Each reel has two of these linings, one bonded to each steel pressure plate of its drag. Between them turns an aluminium rotor with a 56 mm bore.

The plates are 76 mm across, with a central boss of 50 mm. The two bosses together fill 4.0 mm of the space between the plates, and the rotor fills 3.0 mm, so the bosses meet once the linings are worn to 0.5 mm each. There is room for linings up to 1 mm thick.

At full drag the plates press on the linings with 845 N, and each face should pass about 4.4 N m, starting smoothly. On a fast run the rotor passes at up to 6 m/s and gets well over 100 °C hot. Some spray may reach the drag. We need 3,000 a year.

Smooth starting and heat point to woven carbon cloth, bonded to its plate with a high-temperature epoxy. It is a flat ring of one thickness, so a steel-rule die cuts it from sheet; no mould is needed.

The ring uses the plate out to its 76 mm edge, since torque grows with radius. Inside it stops at 58 mm, 1 mm outside the rotor's bore, so the rotor covers the whole width. The mean radius is 33.5 mm. At an assumed friction of 0.15, one face gives 0.15 × 845 × 0.0335 = 4.2 N m, close to the 4.4 asked; the friction has to be tested. The area of 1,894 mm² keeps the pressure to 0.45 MPa.

A thickness of 0.8 mm leaves 0.3 mm to wear on each lining before the bosses meet.

The model, in OpenSCAD:

```openscad
// Friction disc.

$fn = 192;

DRAG_D = 76;
TRACK_D = 58;
DISC_T = 0.8;

eps = 0.01;

difference() {
    cylinder(d = DRAG_D, h = DISC_T);
    translate([0, 0, -eps])
        cylinder(d = TRACK_D, h = DISC_T + 2 * eps);
}
```
